The electrical cabinet of a field robot stands in rain and dust and must reach IP54. This part closes its front. The datum is the front frame's centre; positions are as seen from outside.

- Cover a frame 650 mm wide and 632 mm high, with a 28 mm rim and a 4 mm foam gasket.
- Fasten to eight M6 nuts: at 311 mm to each side, at heights −240, 0 and 240 mm; and on the centreline at −300 and 300 mm. Their heads stop the gasket at 2.8 mm.
- Pass an 8 mm square switch shaft, 195 mm to the right and 99 mm below the centre. A sealed handle, 60 mm in diameter, covers that place.
- Keep running water and direct spray off the gasket's edge.
- Be opened only for service.
- 2 a year.

A flat sheet would bow between screws and leave the gasket's edge open to spray. I fold all four edges of a 1.5 mm DC01 sheet back by 22 mm. The pan is 660 × 642 mm outside, so it passes over the frame with about 3.5 mm of play, and its skirt covers the gasket and the frame's edge. The folds also stiffen the rim that presses on the foam.

The corners stay open, so the four flanges fold without colliding and need no welding. They lie outside the gasket, where a little water does no harm.

Eight 6.6 mm holes match the nuts. As the door is opened only for service, screws replace hinges and a lock. The switch shaft measures 11.3 mm across its corners and turns freely in a 16 mm hole, which the handle's seal covers.

The longest stretch of gasket between neighbouring screws is about 371 mm, round each corner. The seal there is to be proved by a spray test.

The model, in build123d:

```python
"""Cabinet door. A shallow pan, its face on z = 0, that laps over the frame.

Seen from outside, x runs to the right and y down from the frame's centre; z runs inward.
"""

from collections import namedtuple
from math import radians, tan
from build123d import *

Z = Vector(0, 0, 1)
ON = (Align.CENTER, Align.CENTER, Align.MIN)
BOTH = (-1, 1)


def frame(origin, z=Z, x=None):
    return Plane(origin, x_dir=x, z_dir=z).location


CLEAR = {3: 3.4, 4: 4.5, 5: 5.5, 6: 6.6, 8: 9, 10: 11, 12: 13.5}  # clearance holes by thread
CABINET_W = 650
CABINET_H = 628
CABINET_T = 1.5
FRAME_W = 28
DOOR_SKIRT = 22
LID_SCREWS = [(a * (CABINET_W - FRAME_W) / 2, CABINET_H / 2 + b * 240) for a in BOTH for b in (-1, 0, 1)] + [(0, FRAME_W / 2), (0, CABINET_H - FRAME_W / 2)]
Module = namedtuple("Module", "x y w h depth")
ISOLATOR = Module(195, 215, 120, 80, 70)
ISOLATOR_SHAFT = 8


def drill(d, depth, along, *mouths, tip=False):
    """Holes from their mouths; tip leaves the drill's point in a blind one."""
    for mouth in mouths:
        with Locations(frame(mouth, along)):
            Cylinder(d / 2, depth, align=ON, mode=Mode.SUBTRACT)
        if tip:
            with Locations(frame(Vector(mouth) + along * depth, along)):
                Cone(d / 2, 0, d / 2 / tan(radians(59)), align=ON, mode=Mode.SUBTRACT)


def pierce(d, spots, z0=0, z1=30):
    """Holes along z at (x, y)."""
    drill(d, z1 - z0, Z, *[(x, y, z0) for x, y in spots])


def outlined(corners, thickness, plane=Plane.XY, mode=Mode.ADD):
    """A plate through corners (x, y) or (x, y, radius)."""
    with BuildSketch(plane) as outline:
        with BuildLine():
            Polyline([corner[:2] for corner in corners], close=True)
        make_face()
        for x, y, radius in (corner for corner in corners if len(corner) == 3):
            fillet(outline.vertices().sort_by_distance((x, y, 0))[0], radius)
    extrude(outline.sketch, thickness, dir=plane.z_dir, mode=mode)


def folded(path, thickness, width, plane):
    """Sheet whose outer face follows path, turning left at each fold on an inner radius of one thickness."""
    normals = [Vector(a[1] - b[1], b[0] - a[0]).normalized() for a, b in zip(path, path[1:])]
    shifts = [normals[0], *((a + b) / (1 + a.dot(b)) for a, b in zip(normals, normals[1:])), normals[-1]]
    inner = [(x + thickness * shift.X, y + thickness * shift.Y) for (x, y), shift in zip(path, shifts)]
    rounded = lambda line, radius: [line[0], *((*corner, radius) for corner in line[1:-1]), line[-1]]
    outlined(rounded(path, 2 * thickness) + rounded(inner, thickness)[::-1], width, plane)


with BuildPart() as part:
    half_w, half_h, bend = CABINET_W / 2 + 5, CABINET_H / 2 + 7, 2 * CABINET_T + 1
    folded([(-half_w, DOOR_SKIRT), (-half_w, 0), (half_w, 0), (half_w, DOOR_SKIRT)], CABINET_T, 2 * (half_h - bend), Plane.XZ.offset(bend - half_h))
    folded([(-half_h, DOOR_SKIRT), (-half_h, 0), (half_h, 0), (half_h, DOOR_SKIRT)], CABINET_T, 2 * (half_w - bend), Plane.YZ.offset(bend - half_w))
    pierce(CLEAR[6], [(x, y - CABINET_H / 2) for x, y in LID_SCREWS], 0, CABINET_T)
    pierce(2 * ISOLATOR_SHAFT, [(ISOLATOR.x, CABINET_H / 2 - ISOLATOR.y)], 0, CABINET_T)

result = part.part
```
